Air from a hand pump enters an inflatable plug through this fitting, which joins a rubber hose (4 mm bore, 7.5 mm outside) to a plastic cap. From the cap's seating face, its hole begins with a gland 6.4 mm across and 3.2 mm deep, whose mouth flares to 7.3 mm for a 4 x 1.5 O-ring. An M5 x 0.8 thread follows to 15 mm, then a 5.5 mm bore. The seat lies in a recess 2.5 mm deep. Another fitting stands 12 mm away, axis to axis, with an 8 mm hexagon. The hose is held by a 5 mm wide band pinched to 7.2 mm bore, centred 8.5 mm out from the seat. The joint must hold 40 kPa and a 50 N pull on the hose. Yearly need: 20,000.

I turn it from 9 mm hexagon bar in free-cutting C360 brass and drill it from both ends. The 2.5 mm hexagon fills the recess and bears outside the gland's 7.3 mm mouth. Its corners reach 5.2 mm from the axis, clear of the neighbour's.

The hose end has three saw teeth, 5.2 mm over a 4.6 mm root, at 3 mm pitch. The stretched hose wall is about 1.5 mm at a crest, and the band leaves it 1.0 mm. Two crests lie under the band.

On the 14 mm stud, a relief about 4 mm across seats the O-ring, which the gland squeezes by a fifth. A 6.1 mm pilot under the hexagon pushes the ring past the flare into the gland.

The 2.5 mm bore leaves 7.4 mm² of metal at the relief, so 50 N gives about 7 MPa.

CAD program (FreeCAD, mm):

```python
"""Air barb. The hose end points to +z from the hexagon's outer face at z = 0; the cap's seating face is at z = -2.5."""

import math

import FreeCAD as App
import Part
from FreeCAD import Vector

BARB_D, BARB_CREST, BARB_L, BARB_PITCH, BARB_TEETH = 4.6, 5.2, 11, 3, 3
HEX_H = 2.5
STUD_L = 14
LAND = 0.2
AIR_THREAD, AIR_PITCH, AIR_HEX, AIR_BARB_BORE = 5, 0.8, 9, 2.5  # M5
AIR_GLAND = 6.4
LEAD_IN = 1.2
PILOT_PLAY = 0.3


def ridges(root, crest, tip, pitch, count):
    """Saw teeth as (radius, z), from the tip at z = tip; a negative pitch runs toward -z."""
    way, back = (1 if pitch > 0 else -1), (crest - root) / 2
    points = [(root / 2 - LAND, tip)]
    for k in range(1, count + 1):
        z = tip + k * pitch
        points += [(crest / 2, z - way * (back + LAND)), (crest / 2, z - way * back), (root / 2, z)]
    return points


def stud(thread, pitch, tip, shoulder):
    """A male thread as (radius, z), from its chamfered tip to the relief at its shoulder."""
    way, depth = (1 if shoulder > tip else -1), 0.65 * pitch
    crest, root, relief = thread / 2, thread / 2 - depth, shoulder - way * 2 * pitch
    return [(root, tip), (crest, tip + way * depth), (crest, relief - way * depth), (root, relief), (root, shoulder)]


def sealed_stud(thread, pitch, tip, shoulder, gland):
    """A stud along +z whose relief seats an O-ring; a pilot under the shoulder pushes the ring past the gland's lead-in."""
    pilot = (gland - PILOT_PLAY) / 2
    return [*stud(thread, pitch, tip, shoulder - LEAD_IN), (pilot, shoulder - LEAD_IN), (pilot, shoulder)]


screw = sealed_stud(AIR_THREAD, AIR_PITCH, -HEX_H - STUD_L, -HEX_H, AIR_GLAND)
bore = AIR_BARB_BORE

teeth = ridges(BARB_D, BARB_CREST, BARB_L, -BARB_PITCH, BARB_TEETH)
profile = [(0, BARB_L), *teeth, (BARB_D / 2, 0), *screw[::-1], (0, -HEX_H - STUD_L)]

outline = Part.makePolygon([Vector(r, 0, z) for r, z in [*profile, profile[0]]])
body = Part.Face(outline).revolve(Vector(0, 0, 0), Vector(0, 0, 1), 360)

corner = AIR_HEX / 2 / math.cos(math.pi / 6)
corners = [Vector(corner * math.cos(k * math.pi / 3), corner * math.sin(k * math.pi / 3), 0) for k in range(6)]
hexagon = Part.Face(Part.makePolygon([*corners, corners[0]])).extrude(Vector(0, 0, -HEX_H))

length = BARB_L + HEX_H + STUD_L
drill = Part.makeCylinder(bore / 2, length + 2, Vector(0, 0, -HEX_H - STUD_L - 1))

fitting = body.fuse(hexagon).cut(drill).removeSplitter()

result = fitting
Part.show(result)
```
